Beside the draw station of a stamping die, two lifting rails carry the strip by its edges. Each rail is narrowed there and needs two short strip guides, so 4 a year.

Distances are from the strip's centre line. The strip is 2 mm thick, and its trimmed edge runs at 260 mm with 0.25 mm of play wanted. The rail ends at 283 mm. Just beyond, round blocks of the blank holder slide up and down past the rail; their nearest point is at 285.5 mm. Pilot pins of 10 mm diameter come down at 242 mm, one beside each guide, 26 mm or 37 mm along the strip from the guide's middle.

The guide steers the edge and stops the strip from lifting off the rail. About 10 kg of strip lie on a rail. It moves 330 mm a stroke, up to 20 times a minute, wet with drawing oil, and its leading end must enter without catching.

Only 22.75 mm of rail lie behind the guiding face, so this guide has to be slim. Its body goes back 22 mm, which keeps it 0.75 mm inside the rail's edge and about 3 mm from the moving blocks.

That width also picks the screws. An M8 head needs a 15 mm counterbore and leaves 3.5 mm of wall behind it; the 18 mm counterbore of an M10 would leave 2 mm. Two M8 screws and two 8 mm dowels stand in one row, within a length of 112 mm.

The lip reaches 10 mm over the strip, to 250 mm, and so passes the pilot pins with 3 mm to spare. Two scoops, each 26 mm long, interrupt it from 19 to 45 mm on both sides of the guide's middle, so that one lies beside the pin in each of the four places. Under the lip are 4 mm of height. Toward both ends this grows to 9 mm and the guiding face opens by 3 mm, so the strip's end cannot catch.

The sliding edge calls for a hard face: O1 tool steel, milled, hardened and ground.

CAD program (CadQuery, mm):

```python
"""Neck guide.

Its origin lies on the rail's top, in the middle of the face that guides the strip's edge,
260.25 mm from the strip's centre line; the lip reaches over the strip toward -x.
"""

import math

import cadquery as cq

CORNER_BEVEL = 3
ROOT_R = 0.5  # inside corners, since the piece is hardened
SIDES = (1, -1)

STRIP_GAP = 4
WITNESS_W = 3
WITNESS_DEPTH = 0.5
SHORT_WITNESS = 6  # the groove beside each screw ends this far beyond the counterbore
GUIDE_H, GUIDE_LEAD, GUIDE_WITNESS_TURN = 20, (12, 5), 225
GUIDE_FLARE, GUIDE_POCKET_R = 3, 4  # lead-in of a guiding face

length, lip, back = 112, 10, 22
clear, bore, seat = 9, 15, 10  # M8 screws
screws = [(11, -24), (11, 24)]
dowel, dowels = 8, [(11, -43), (11, 43)]
scoops = [(-45, -19, 9.5), (19, 45, 9.5)]

end = length / 2
lead, rise = GUIDE_LEAD

guide = (
    cq.Workplane("XY")
    .box(lip + back, length, GUIDE_H, centered=(True, True, False))
    .edges("|Z")
    .chamfer(CORNER_BEVEL)
    .translate(((back - lip) / 2, 0, 0))
)

# The room under the guide's lip, seen from the strip; it flares at both ends.
half = [(end - lead, STRIP_GAP), (end + lead, STRIP_GAP + 2 * rise), (end + lead, -GUIDE_H)]
strip_gap = (
    cq.Workplane("YZ")
    .polyline(half + [(-u, z) for u, z in reversed(half)])
    .close()
    .extrude(-lip)
    .faces(">X")
    .edges()
    .fillet(ROOT_R)
)
guide = guide.cut(strip_gap)

# The lead-in at each end of the guiding face.
inside = -lip - 2 * GUIDE_POCKET_R
flare = [
    (-GUIDE_FLARE, end - 2 * lead),
    (2 * GUIDE_FLARE, end + lead),
    (inside, end + lead),
    (inside, end - 2 * lead),
]
for way in SIDES:
    pocket = (
        cq.Workplane("XY")
        .polyline([(x, way * y) for x, y in flare])
        .close()
        .extrude(STRIP_GAP)
        .edges("|Z")
        .fillet(GUIDE_POCKET_R)
        .faces(">Z")
        .edges()
        .fillet(ROOT_R)
    )
    guide = guide.cut(pocket)

for y0, y1, depth in scoops:
    scoop = (
        cq.Workplane("XY")
        .center(-lip - depth / 2, (y0 + y1) / 2)
        .rect(3 * depth, y1 - y0)
        .extrude(GUIDE_H)
        .edges("|Z")
        .fillet(depth)
    )
    guide = guide.cut(scoop)

# Counterbored screw holes and reamed dowel holes.
guide = (
    guide.faces(">Z")
    .workplane(origin=(0, 0, 0))
    .pushPoints(screws)
    .cboreHole(clear, bore, GUIDE_H - seat)
)
guide = (
    guide.edges("%CIRCLE")
    .filter(lambda e: abs(e.Center().z - seat) < 0.01 and abs(e.radius() - bore / 2) < 0.01)
    .fillet(ROOT_R)
)
guide = guide.faces(">Z").workplane(origin=(0, 0, 0)).pushPoints(dowels).hole(dowel)

# A short groove from each screw, in the direction of that turn.
reach = bore / 2 + SHORT_WITNESS - WITNESS_W / 2
turn = math.radians(GUIDE_WITNESS_TURN)
grooves = [(x + reach / 2 * math.cos(turn), y + reach / 2 * math.sin(turn)) for x, y in screws]
result = (
    guide.faces(">Z")
    .workplane(origin=(0, 0, 0))
    .pushPoints(grooves)
    .slot2D(reach + WITNESS_W, WITNESS_W, GUIDE_WITNESS_TURN)
    .cutBlind(-WITNESS_DEPTH)
)
```
